At the front post this bracket joins the left server rail to the rack, 100,000 a year, and carries up to 153 N downward through two locating pegs with 5 mm shanks. With x across from the rail's centreline and y back from the post's rear face, the post has holes at x -15.875, 0 and 15.875, 7.55 mm out from the rail's outer face; the pegs use the last two, and the first must stay free for a screw. The rail is 40 mm wide, begins at y 6 and has 3.1 mm holes at (0, 10), (0, 53), (-9, 64) and (-13, 29), a latch housing sits on top from y 2.4 to 84, 40 mm wide up to y 14 and 38 mm behind that, a 5 mm wide catch at x 7.3 passes forward to the post, and one rack unit is 44.45 mm high.

One bent piece can lie on the rail and stand against the post. I stamp it from 1.2 mm DC01 in a progressive die and zinc plate it. The flange is 43.6 mm wide, 0.85 mm less than a rack unit, and stands 16 mm out from the rail, with two 5.1 mm holes for the pegs and a 7 mm hole for the screw.

The catch needs a 5.6 mm slot, which cuts the flange in two. The narrower part is 11.7 mm wide and holds one peg. With half the load it bends in its own plane: 77 × 6.35 / 27.4 = 18 MPa, so it is strong enough for that load.

Further back, two side walls stand 39.2 mm apart and flank the housing with 0.6 mm to spare on each side. They start 3 mm behind the wide front part of the base, so the bends do not run into it. Four 3.1 mm holes match the rail's.

The model, in OpenSCAD:

```openscad
/*
Left front bracket.

x and y are the brief's. z runs out from the rail's server side, so the rail's outer face is at z 10.
*/

$fn = 96;

HOLE_PITCH = 15.875;
HOLE_ROWS = 465.1;
CHASSIS = 430;
PEG_Z = (HOLE_ROWS - CHASSIS) / 2;
PEG_SHANK = 5;
PEG_HOLE = PEG_SHANK + 0.1;
SLIDE_T = 10;
RIVET_HOLE = 3.1;
OUTER_Y = [6, 790];
PLATE_T = 1.2;
PLATE_BEND = 0.6;
BASE_TOP = SLIDE_T + PLATE_T;
FLANGE_W = 43.6;
FLANGE_TOP = 26;
SCREW_HOLE = 7;
BASE_L = 79;
SIDE_X = 20.2;
SIDE_Y = 23;
SIDE_TOP = 18;
RELIEF = [18.2, 20];
PINS_AT = [[-9, 64], [-13, 29]];
FRONT_RIVET_Y = 10;
LEAF_RIVET_Y = 53;
CATCH_X = 7.3;
CATCH_SLOT = 5.6;

BRACKET_RIVETS_AT = concat([[0, FRONT_RIVET_Y], [0, LEAF_RIVET_Y]], PINS_AT);

eps = 0.01;

// Points of an arc from angle a0 to angle a1.
function arc(centre, r, a0, a1, steps = $fn / 4) =
    [for (i = [0 : steps])
        let (a = a0 + (a1 - a0) * i / steps)
        centre + r * [cos(a), sin(a)]];

// A box centred on x, from y0 to y1 and from z0 to z1.
module block(width, y0, y1, z0, z1, x = 0) {
    translate([x - width / 2, y0, z0])
        cube([width, y1 - y0, z1 - z0]);
}

// Extrudes a y-z profile along x, centred.
module along_x(width) {
    rotate([90, 0, 90])
        linear_extrude(width, center = true)
            children();
}

// Extrudes an x-z profile from y0 to y1.
module along_y(y0, y1) {
    translate([0, y1, 0])
        rotate([90, 0, 0])
            linear_extrude(y1 - y0)
                children();
}

// A centred rectangle from z0 to z1 with its two top corners rounded.
module round_top(width, z0, z1, r) {
    hull() {
        translate([-width / 2, z0])
            square([width, z1 - z0 - r]);
        for (side = [-1, 1])
            translate([side * (width / 2 - r), z1 - r])
                circle(r);
    }
}

// The same with its two bottom corners rounded.
module round_bottom(width, z0, z1, r) {
    translate([0, z0 + z1])
        mirror([0, 1])
            round_top(width, z0, z1, r);
}

// front flange, bent up from the base
module flange() {
    bend = [PLATE_T + PLATE_BEND, BASE_TOP + PLATE_BEND];
    intersection() {
        along_x(FLANGE_W + 2 * eps)
            polygon(concat(
                arc(bend, PLATE_BEND + PLATE_T, 180, 270),
                [[RELIEF[1], SLIDE_T], [RELIEF[1], BASE_TOP]],
                arc(bend, PLATE_BEND, 270, 180),
                [[PLATE_T, FLANGE_TOP + eps], [0, FLANGE_TOP + eps]]
            ));
        along_y(-eps, RELIEF[1] + eps)
            round_top(FLANGE_W, SLIDE_T - eps, FLANGE_TOP, 1.5);
    }
}

// base with its two sides
module channel() {
    intersection() {
        along_y(SIDE_Y - eps, BASE_L + eps)
            difference() {
                round_bottom(2 * SIDE_X + PLATE_T, SLIDE_T, SIDE_TOP + eps,
                             PLATE_BEND + PLATE_T);
                round_bottom(2 * SIDE_X - PLATE_T, BASE_TOP, SIDE_TOP + 2 * eps,
                             PLATE_BEND);
            }
        along_x(2 * SIDE_X + PLATE_T + 2 * eps)
            translate([(SIDE_Y + BASE_L) / 2, 0])
                round_top(BASE_L - SIDE_Y, SLIDE_T - eps, SIDE_TOP, 2);
    }
}

module neck() {
    block(2 * RELIEF[0], RELIEF[1] - eps, SIDE_Y + eps, SLIDE_T, BASE_TOP);
}

module catch_slot() {
    block(CATCH_SLOT, -eps, OUTER_Y[0], SLIDE_T - eps, FLANGE_TOP + eps, x = CATCH_X);
}

module rivet_holes() {
    for (p = BRACKET_RIVETS_AT)
        translate([p[0], p[1], SLIDE_T - eps])
            cylinder(h = PLATE_T + 2 * eps, d = RIVET_HOLE);
}

// rack 19: one screw hole and two pegs
module rack_holes() {
    along_y(-eps, PLATE_T + eps) {
        translate([-HOLE_PITCH, PEG_Z])
            circle(d = SCREW_HOLE);
        for (x = [0, HOLE_PITCH])
            translate([x, PEG_Z])
                circle(d = PEG_HOLE);
    }
}

difference() {
    union() {
        flange();
        neck();
        channel();
    }
    catch_slot();
    rivet_holes();
    rack_holes();
}
```
